Closes the rod end of a double-acting hydraulic cylinder that moves a forklift's mast. All heights are from the end of the cylinder tube, outward.

- Rod: 35 mm, chromed, sliding at 80 mm/s.
- The collar around it has a smooth 54 mm bore up to 25, an M60 × 2 thread from 32 to 48, and ends at 48.
- Oil enters the collar through a radial port centred at 8 and must always reach the piston.
- The piston can come as far as 0.
- Pressure: up to 180 bar, on the rod side or behind the 50 mm piston.
- Stock seals to house: rod seal 35 × 43 × 6.3, guide strip 35 × 38 × 9.5, wiper 35 × 40 × 3, O-ring 49 × 3.
- The owner's fitters must be able to change the seals on site.
- Indoors, some dust; 200 a year.

Everything here is round, so the gland is turned, from ductile iron. It starts at 0, where the piston may arrive, and ends at 56.

The first 15 mm is only 46 mm in diameter. That leaves a ring 4 mm wide inside the collar, so oil from the port can get round to the piston. Above it a 53.9 mm land fits the bore and holds the O-ring at 22, in a groove that squeezes its 3 mm cord by 18 %.

Inside, from the oil outward, come guide strip, rod seal and wiper. The iron is bored 35.4 mm, so the iron stays clear of the chrome.

At 180 bar the oil pushes on 1,328 mm² with 24 kN. The piston pushes harder when it is driven against the gland: 180 bar on its 1,963 mm² makes 35 kN. Over about 9 mm of full thread that is some 42 MPa in shear, which ductile iron bears with ease. A 72 mm head seats on the collar, and two 6 mm holes in it take a pin spanner for seal changes.

The model, in build123d:

```python
"""Reach gland."""

import math
from collections import namedtuple
from functools import cache
from build123d import *

SIDES = (1, -1)
Bore = namedtuple("Bore", "bore tube rod collar thread head")
REACHER = Bore(50, 60, 35, 105, 60, 72)
GLAND_H = 56
SEAL_GROOVE = 3.6
RELIEF = 4.15
SEAL_DEPTH = 2.45
GLAND_SEAL_Z = 22
WIPER_Z = 50
PORT_Z = 16
CUP_SECTION = 4
CUP_GROOVE = 7
ROD_SEAL_Z = 37.5
STRIP_SECTION = 1.5
STRIP_GROOVE = 9.7
STRIP_Z = 23
METAL_GAP = 0.4
LEAD_IN = 2


def about(size, middle=0):
    return middle - size / 2, middle + size / 2


def face_plane(axis, span):
    """The plane from which an extrusion covers that span of the axis."""
    return {"x": Plane.YZ.offset(span[0]), "y": Plane.XZ.offset(-span[1]), "z": Plane.XY.offset(span[0])}[axis]


def outline(corners, plane):
    """A polygon as a face; a corner's third number is its radius."""
    points, edges, ends = [Vector(*c[:2]) for c in corners], [], []
    for corner, before, point, after in zip(corners, points[-1:] + points, points, points[1:] + points):
        back, onward, radius = (before - point).normalized(), (after - point).normalized(), corner[2] if len(corner) == 3 else 0
        half = math.radians(back.get_angle(onward)) / 2
        ends.append([point + way * (radius / math.tan(half)) for way in (back, onward)])
        if radius:
            edges.append(Edge.make_three_point_arc(ends[-1][0], point + (back + onward).normalized() * (radius / math.sin(half) - radius), ends[-1][1]))
    edges += [Edge.make_line(a[1], b[0]) for a, b in zip(ends, ends[1:] + ends) if (a[1] - b[0]).length > 1e-6]
    return plane * Face(Wire(edges))


def rounds(axis, span, d, points=((0, 0),), mode=Mode.ADD):
    with Locations(face_plane(axis, span)), Locations(*points):
        Cylinder(d / 2, span[1] - span[0], align=(Align.CENTER, Align.CENTER, Align.MIN), mode=mode)


def holes(axis, span, d, points=((0, 0),)):
    rounds(axis, span, d, points, Mode.SUBTRACT)


def turned(profile, mode=Mode.ADD):
    """A profile of (diameter, z) corners, revolved about z."""
    revolve(outline([(c[0] / 2, *c[1:]) for c in profile], Plane.XZ), Axis.Z, mode=mode)


def groove(d, floor, z):
    """A groove between two diameters."""
    turned([(d, z[0]), (floor, z[0]), (floor, z[1]), (d, z[1])], Mode.SUBTRACT)


def gland(size):
    bore, nose, land, top = size.rod + METAL_GAP, size.bore - 4, size.bore + 2 * LEAD_IN - 0.1, GLAND_H - 8
    with BuildPart() as guide:
        turned([(bore + 1, 0), (nose - 1, 0), (nose, 0.5), (nose, PORT_Z - 1), (land - 2, PORT_Z - 1), (land, PORT_Z), (land, 33), (size.thread - 3, 33), (size.thread, 34.5),
                (size.thread, top), (size.head, top), (size.head, GLAND_H - 1), (size.head - 2, GLAND_H), (bore + 1, GLAND_H), (bore, GLAND_H - 0.5), (bore, 0.5)])
        groove(land, land + 0.1 - 2 * SEAL_DEPTH, about(SEAL_GROOVE, GLAND_SEAL_Z))
        groove(size.thread, size.thread - 3, (top - RELIEF, top))
        groove(size.rod + 2 * STRIP_SECTION, bore, about(STRIP_GROOVE, STRIP_Z))
        groove(size.rod + 2 * CUP_SECTION, bore, about(CUP_GROOVE, ROD_SEAL_Z))
        groove(size.rod + 2 * SEAL_DEPTH, bore, about(SEAL_GROOVE, WIPER_Z))
        holes("z", (GLAND_H - 5, GLAND_H), 6, [(0, side * (size.rod + size.head) / 4) for side in SIDES])  # for a pin spanner
    return guide.part


@cache
def make_reach_gland():
    return gland(REACHER)


result = make_reach_gland()
```
